Ten thousand of these a year carry the sensors, brake solenoid and electronics inside a robot joint's 144 mm bore. All positions count from the joint's axis. The plate lies on six M3 pillars on a 128 mm circle, at 30° and every 60° on. The lid's six posts stand over them, and their M3 studs pass through the plate into the pillars and clamp it. A ball bearing 21 mm outside, on the joint's central tube, must hold two encoder read heads true to that tube; each head has two M2 screws on a 48 mm circle, at 260° and 292° below and at 146° and 178° above. The solenoid's M6 × 0.5 nose is 56 mm out at 120°. Three M3 spacers for a circuit board stand on a 71 mm circle at 92°, 204° and 328°. A heat bridge bolts down at 243° with two M3 screws 31.5 mm out, 26 mm apart, and its heat must reach the pillars. Wires pass 61 mm out at 243°, 69.5 mm out near 0° and, to the lower read head, 47.5 mm out near 285°.

The bearing locates this plate and the pillars only carry it. Its hole is reamed 0.01 mm under the bearing's 21 mm, while the pillar holes are 3.2 mm for M3, so the plate can settle on the tube before the lid's posts are tightened. The read heads then run true to the tube.

Sheet aluminium 2 mm thick conducts the bridge's heat outward, gives an M2 screw five turns of thread and is cheap to blank. A steel plate would conduct far less.

A full disc would block the wires. The outline is therefore a core 83 mm across with lugs that reach 70 mm from the axis, about 2 mm short of the bore. The gaps between lugs, at 0° and 243° among others, let the wires down. The solenoid at 120° lies between two pillars, so one broad lug carries all three and stiffens the plate where the solenoid pushes.

The part in FreeCAD (millimetres):

```python
"""Large mounting plate."""

import math
import FreeCAD as App
import Part
from FreeCAD import Vector

PITCH = {2: 0.4, 3: 0.5, 4: 0.7, 5: 0.8, 6: 1, 8: 1.25}
THIN_BEARING_GRIP = 0.01
WIRE_TUBE = 15
TUBE_BEARING = (WIRE_TUBE, 21, 4)
PIN_ANGLE = 120
SOLENOID_NOSE = 6
SOLENOID_PITCH = 0.5
READER_CIRCLE = 24
READER_SPREAD = 16
MOTOR_READER_ANGLE, OUTPUT_READER_ANGLE = 276, 162
PLATE_THICK = 2
PLATE_BORE = TUBE_BEARING[1] - THIN_BEARING_GRIP
BOARD_HOLE = 3.2
BOARD_ANGLES = (92, 204, 328)
BRIDGE_SCREWS = [(31.5, y) for y in (-13, 13)]
MOTOR_PLUG_ANGLE = 243


def sin(angle):
    return math.sin(math.radians(angle))


def cos(angle):
    return math.cos(math.radians(angle))


class Size:
    """One size of joint module. Its z runs from the housing's output face toward the lid, its x into the side port."""

    def __init__(self, radius, lid_circle, posts, vee, motor, board_circle):
        self.radius = radius
        self.lid_circle = lid_circle
        self.posts = posts
        self.vee = vee
        self.motor = motor
        self.board_circle = board_circle
        self.pin_circle = self.motor / 2 + 5


LARGE = Size(radius=75.5, lid_circle=64, posts={30: 35, 90: 30, 150: 20, 210: 20, 270: 30, 330: 35},
             vee=(56.5, 59, 62),  # bore, neck and rim radius of the toothed flange
             motor=102, board_circle=35.5)


def polar(radius, angle, z=0):
    return Vector(radius * cos(angle), radius * sin(angle), z)


def around(radius, angles, z=0):
    return [polar(radius, angle, z) for angle in angles]


def outline(points):
    """A face from corner points; the third number rounds that corner."""
    corners = [Vector(x, y, 0) for x, y, _ in points]
    arcs = []
    for i, (_, _, radius) in enumerate(points):
        corner = corners[i]
        back = (corners[i - 1] - corner).normalize()
        ahead = (corners[(i + 1) % len(corners)] - corner).normalize()
        half = back.getAngle(ahead) / 2
        reach = radius / math.tan(half)
        middle = corner + (back + ahead).normalize() * (radius / math.sin(half) - radius)
        arcs.append((corner + back * reach, middle, corner + ahead * reach))
    edges = []
    for i, (start, middle, end) in enumerate(arcs):
        edges.append(Part.Arc(start, middle, end).toShape())
        edges.append(Part.LineSegment(end, arcs[(i + 1) % len(arcs)][0]).toShape())
    return Part.Face(Part.Wire(edges))


def holes_at(places, diameter, depth):
    return [Part.makeCylinder(diameter / 2, depth, place, Vector(0, 0, -1)) for place in places]


def plate_outline(s):
    """A disc with lugs for the pillars and the solenoid; close neighbours share one."""
    core, tip = s.board_circle + 6, s.lid_circle + min(6, s.radius - s.lid_circle - 4.3)
    lugs = []
    for angle in sorted([*s.posts, PIN_ANGLE]):
        if lugs and angle - lugs[-1][1] <= 30:
            lugs[-1][1] = angle
        else:
            lugs.append([angle, angle])
    points = []
    for (first, last), (following, _) in zip(lugs, [*lugs[1:], [lugs[0][0] + 360, 0]]):
        ends = sorted({a for a in [*s.posts, PIN_ANGLE] if first <= a <= last})
        rows = [(core - 1, -6.5, first)]
        for a in ends:
            if len(ends) == 1:
                rows += [(tip, -5.5, a), (tip, 5.5, a)]
            else:
                rows.append((tip, -5.5 if a == first else 5.5 if a == last else 0, a))
        rows.append((core - 1, 6.5, last))
        points += [(x * cos(a) - y * sin(a), x * sin(a) + y * cos(a), 2) for x, y, a in rows]
        steps = (following - last) // 30
        for k in range(1, steps):
            a = last + (following - last) * k / steps
            points.append((core * cos(a), core * sin(a), 15))
    return points


def reader_screw_angles(angle):
    return (angle - READER_SPREAD, angle + READER_SPREAD)


def bridge_screws(z):
    turn = App.Rotation(Vector(0, 0, 1), MOTOR_PLUG_ANGLE)
    return [turn.multVec(Vector(x, y, z)) for x, y in BRIDGE_SCREWS]


def plate_holes(s):
    return around(s.lid_circle, s.posts, PLATE_THICK) + around(s.board_circle, BOARD_ANGLES, PLATE_THICK)


def plate_threads(s):
    """Place, thread and pitch of the plate's tapped holes."""
    readers = reader_screw_angles(MOTOR_READER_ANGLE) + reader_screw_angles(OUTPUT_READER_ANGLE)
    return [*((polar(READER_CIRCLE, a, PLATE_THICK), 2, PITCH[2]) for a in readers),
            *((screw, 3, PITCH[3]) for screw in bridge_screws(PLATE_THICK) if s.vee),
            (polar(s.pin_circle, PIN_ANGLE, PLATE_THICK), SOLENOID_NOSE, SOLENOID_PITCH)]


s = LARGE

plate = outline(plate_outline(s)).extrude(Vector(0, 0, PLATE_THICK))
holes = holes_at([Vector(0, 0, PLATE_THICK)], PLATE_BORE, PLATE_THICK)
holes += holes_at(plate_holes(s), BOARD_HOLE, PLATE_THICK)
for place, thread, _ in plate_threads(s):
    holes += holes_at([place], thread, PLATE_THICK)

result = plate.cut(holes)
Part.show(result)
```
